- Moves one finger of a plate gripper. Two are fitted, the second turned by 180° about the wrist's axis, and one pinion drives both. That makes 400 a year.
- Datum: wrist axis, fingers open, for the rack on the +x side.
- Channel in the hand: 12.1 mm wide, 6.1 mm high, centred at x = 18 mm, from y = -42 to 42 mm.
- Pinion: module 0.8, 32 teeth, 4.6 mm wide, axis at x = 0, y = 23.88 mm, which is 9.5 tooth pitches.
- The finger, a flat plate, is fixed at y = 52 mm. Closing moves it 10 mm toward -y. It is 2 mm thick, and its holes for two M2.5 x 8 screws lie at x = 15.75 and 21.25 mm, at half the rack's height.
- The cover below the channel has a slot 3 mm wide at x = 20 mm, whose end at y = 1 mm must stop the opening.
- The pinion pushes with up to 39 N. The finger is loaded 32 mm below the rack, which tips it in the channel.

Both sides use the same rack, so its teeth must suit two places. On one side the pinion meets it from y = 23.9 to 33.9 mm; on the turned one, from -23.9 to -13.9. Teeth from about -36 to 39 mm cover both. The gaps lie on half pitches, so with the pinion 9.5 pitches off centre a gap faces it on either side.

The bar is 12 x 6 x 92 mm, milled from C45 and blackened. Open, 82 mm of it lie in the channel; closed, the full 84 mm. That length resists the tipping. At 39 N a tooth sees about 39 / (4.6 x 0.8 x 0.48) = 22 MPa.

The finger's end has two M2.5 threads side by side, so the finger cannot turn. A reamed hole at x = 20 mm, away from the teeth, holds a 2 mm pin that runs in the cover's slot and stops the opening.

The model, in build123d:

```python
"""Jaw rack. x and y are the brief's; z = 0 lies 397 below the channel's floor."""

import math
from build123d import *

X, Y, Z = Vector(1, 0, 0), Vector(0, 1, 0), Vector(0, 0, 1)
CUT = Mode.SUBTRACT
SIDES = (-1, 1)
PITCH = {2: 0.4, 2.5: 0.45, 3: 0.5, 4: 0.7, 5: 0.8, 6: 1, 6.35: 0.907, 8: 1.25}
PIN_TIGHT = -0.02
MODULE = 0.8
TEETH = 32
RACK_W = 12
RACK_T = 6
TOOTH, PINION_R = math.pi * MODULE, MODULE * TEETH / 2
MESH = RACK_W / 2 - MODULE + PINION_R  # from a rack's middle to its pinion's axis
HAND_TOP = 406
HAND_Z = 397
JAW_OPEN = 52
JAW_RACK_L = 92
JAW_RACK_Z = HAND_Z + RACK_T / 2 + 0.05
JAW_SCREWS = [(MESH + 0.5 + s * 2.75, JAW_RACK_Z) for s in SIDES]


def on_y(y, points):
    return [Vector(x, y, z) for x, z in points]


def block(xs, ys, zs, mode=Mode.ADD):
    with Locations((sum(xs) / 2, sum(ys) / 2, sum(zs) / 2)):
        Box(*(abs(b - a) for a, b in (xs, ys, zs)), mode=mode)


def across(axis, at):
    """The sketch plane square to an axis: (y, z), (x, z) or (x, y)."""
    return Plane.YZ.offset(at) if axis == X else Plane.XZ.offset(-at) if axis == Y else Plane.XY.offset(at)


def rounds(points, way, d, length, mode=CUT):
    """Cylinders that start on a face whose normal is way, and run into it."""
    with Locations(*[Plane(p, z_dir=way) for p in points]):
        Cylinder(d / 2, length, align=(Align.CENTER, Align.CENTER, Align.MAX), mode=mode)


def ream(points, way, d, depth):
    rounds(points, way, d, depth)


def tap(points, way, d, depth, floor=0, pitch=0):
    """A thread, coarse unless a pitch is given, and the core hole under it: three pitches more, or down to a flat floor."""
    rounds(points, way, d, depth)
    rounds(points, way, core(d, pitch), floor or depth + 3 * (pitch or PITCH[d]))


def core(d, pitch=0):
    return round((d - (pitch or PITCH[d])) * 20) / 20


def rack_teeth(axis, span, x, gaps):
    """Cuts the gaps of a rack whose tips lie at x and face the way of the sign of span's third number."""
    half = [(TOOTH / 4 + h * math.tan(math.radians(20)), h) for h in (-1.25 * MODULE, 1.2 * MODULE)]
    with BuildSketch(across(axis, span[0])) as gap:
        with Locations(*[(0, at) for at in gaps]):
            Polygon(*[(x + math.copysign(1, span[2]) * (h - MODULE), s * w) for s, order in ((-1, half), (1, half[::-1])) for w, h in order], align=None)
    extrude(gap.sketch, span[1] - span[0], dir=axis, mode=CUT)


with BuildPart() as rack:
    block((MESH - RACK_W / 2, MESH + RACK_W / 2), (JAW_OPEN - JAW_RACK_L, JAW_OPEN), (JAW_RACK_Z - RACK_T / 2, JAW_RACK_Z + RACK_T / 2))
    rack_teeth(Z, (HAND_Z - 1, HAND_TOP, -1), MESH - RACK_W / 2, [(k + 0.5) * TOOTH for k in range(-15, 16)])
    tap(on_y(JAW_OPEN, JAW_SCREWS), Y, 2.5, 7)
    ream([Vector(MESH + 2, 0, JAW_RACK_Z + RACK_T / 2)], Z, 2 + PIN_TIGHT, RACK_T)

result = rack.part
```
